A sensor chip reads a motor's angle from a small magnet on the shaft's end. We need the piece that carries the magnet, 3,000 a year.

Measure from the shoulder where the 15 mm bearing journal ends. From there a steel stub, 9.98 mm in diameter, runs on for 9 mm. It has a flat 0.5 mm deep that starts at 1.5 mm. The magnet is a disc, 6 mm across and 3 mm thick, magnetised across its diameter, and its outer face should lie about 2.5 mm short of the circuit board, which is at 17.5 mm. The piece turns at 2,000 rpm inside a 26 mm passage. Its angle must not slip, and a fitter should be able to take it off.

Steel round the magnet would draw its field away from the chip, so the hub is brass, C360, which also turns quickly from bar.

It seats on the journal's shoulder and is 15 mm long, which puts the magnet's face 2.5 mm from the board. The bore is 10 mm across and 10 mm deep, so the 9 mm stub never touches its floor. At the other end a pocket of 6.05 mm, 3 mm deep, takes the magnet flush, with room for adhesive. The 2 mm floor between them, with the gap below it, keeps the magnet 3 mm from the steel stub.

An M4 set screw, 5 mm from the shoulder, presses on the flat and fixes the angle. The 20 mm outside gives it 5 mm of thread, hides a 5 mm long screw and clears the passage by 3 mm all round.

The model, in FreeCAD:

```python
"""Encoder hub."""

import FreeCAD as App
import Part
from FreeCAD import Vector

LEAD_IN = 0.5
HUB_D = 20
HUB_LENGTH = 15
HUB_BORE = 10
HUB_DEPTH = 10
SET_SCREW_AT = 5
SENSOR_MAGNET = (6, 3)


def seat(d, depth, start, direction):
    """A bore with a lead-in."""
    lead = Part.makeCone(d / 2 + LEAD_IN, d / 2, LEAD_IN, start, direction)
    bore = Part.makeCylinder(d / 2, depth - LEAD_IN, start + direction * LEAD_IN, direction)
    return lead.fuse(bore)


POCKET_D = SENSOR_MAGNET[0] + 0.05

hub = Part.makeCylinder(HUB_D / 2, HUB_LENGTH)
hub = hub.makeChamfer(LEAD_IN, [e for e in hub.Edges if isinstance(e.Curve, Part.Circle)])
hub = hub.cut(seat(HUB_BORE, HUB_DEPTH, Vector(0, 0, 0), Vector(0, 0, 1)))
hub = hub.cut(seat(POCKET_D, SENSOR_MAGNET[1], Vector(0, 0, HUB_LENGTH), Vector(0, 0, -1)))
hub = hub.cut(Part.makeCylinder(4 / 2, HUB_D / 2, Vector(HUB_D / 2, 0, SET_SCREW_AT), Vector(-1, 0, 0)))

result = hub.removeSplitter()
Part.show(result)
```
